Four small claws hold the pile in a microplate magazine and let go of one plate at a time. At eight per stacker that is 3,200 a year.

Datum: the claw's pivot, a fixed 3 mm pin along x; y towards the plates, z up, mm.

A centred plate has its edge at y 10.1 and should rest at z 7. Its flange is 2.41 high and at least 1.27 wide; the claw must not touch the body behind it. Each claw carries 7.5 N.

The pocket is 18.4 wide, from y -4.3 inwards and from z -5 to 15. The magazine's wall can serve as a stop: its back is at y 7, from z 11 up. A spring, 4 in diameter and 7.8 long when fitted, pushes inwards from y -4.3 at z 8 with about 1.8 N.

To release, a 4 mm rod at x 6, y 4 rises from z -6 to -3. Without power the claw must stay shut. It touches plates and is wiped with ethanol.

The claw must shut by itself and open with 3 mm of rod travel. I mill it from 303 stainless, 18 mm wide, and passivate it, since a coating would wear where plates slide. Profile and 3.03 mm pivot hole are cut in one set-up, so the tip's reach depends on a single clamping.

The tip stands at y = 11.2. That is 1.1 mm under a centred plate, just short of the narrowest flange's 1.27 mm.

Above the tip a horn leans on the wall's back. The plates' weight turns the claw towards that stop, so a heavier pile holds it shut more firmly. The spring sits in a 2 mm deep seat behind the horn.

The rounded toe ends at z = -4.5, inside the pocket. The rod lifts it by 1.5 mm and turns the claw about 18 degrees. The tip then stands at y = 8.7, 1.4 mm clear of a centred plate. The underside slopes, so a plate rising early pushes the claw open and doesn't jam.

The part in CadQuery (millimetres):

```python
"""Dog: one claw, with its pivot at the origin and z up. Here y points away from the plates, against the brief's y."""

import cadquery as cq

SHAFT_L = 129
CHANNEL_T = 2.5
CHANNEL_Y = SHAFT_L / 2 + CHANNEL_T
DOG_Y = 74
DOG_W = 18
CLAW_IN = 11.2
CLAW_H = 7
DOG_SEAT = -3.5
DOG_SPRING_Z = 8
DOG_SPRING_D = 4

horn, back = CHANNEL_Y - DOG_Y, -1.5

# a corner's third number is its radius
corners = [
    (-CLAW_IN, CLAW_H, 0),
    (-CLAW_IN, CLAW_H - 0.6, 0),
    (-5, -4.9, 1.5),
    (2.7, -1.6, 2),
    (2.7, 1.5, 2),
    (back, 3.8, 3.1),
    (back, 11, 1),
    (-5, 13, 1),
    (horn, 13, 0.5),
    (horn, CLAW_H, 3.1),
]

dog = (
    cq.Workplane("YZ")
    .polyline([(y, z) for y, z, r in corners])
    .close()
    .extrude(DOG_W / 2, both=True)
)
for y, z, r in corners:
    if r:
        dog = dog.edges("|X").edges(cq.selectors.NearestToPointSelector((0, y, z))).fillet(r)

dog = dog.cut(cq.Workplane("YZ").circle(3.03 / 2).extrude(DOG_W, both=True))
dog = dog.cut(
    cq.Workplane("XZ", origin=(0, back, DOG_SPRING_Z))
    .circle((DOG_SPRING_D + 0.5) / 2)
    .extrude(back - DOG_SEAT)
)

result = dog
```
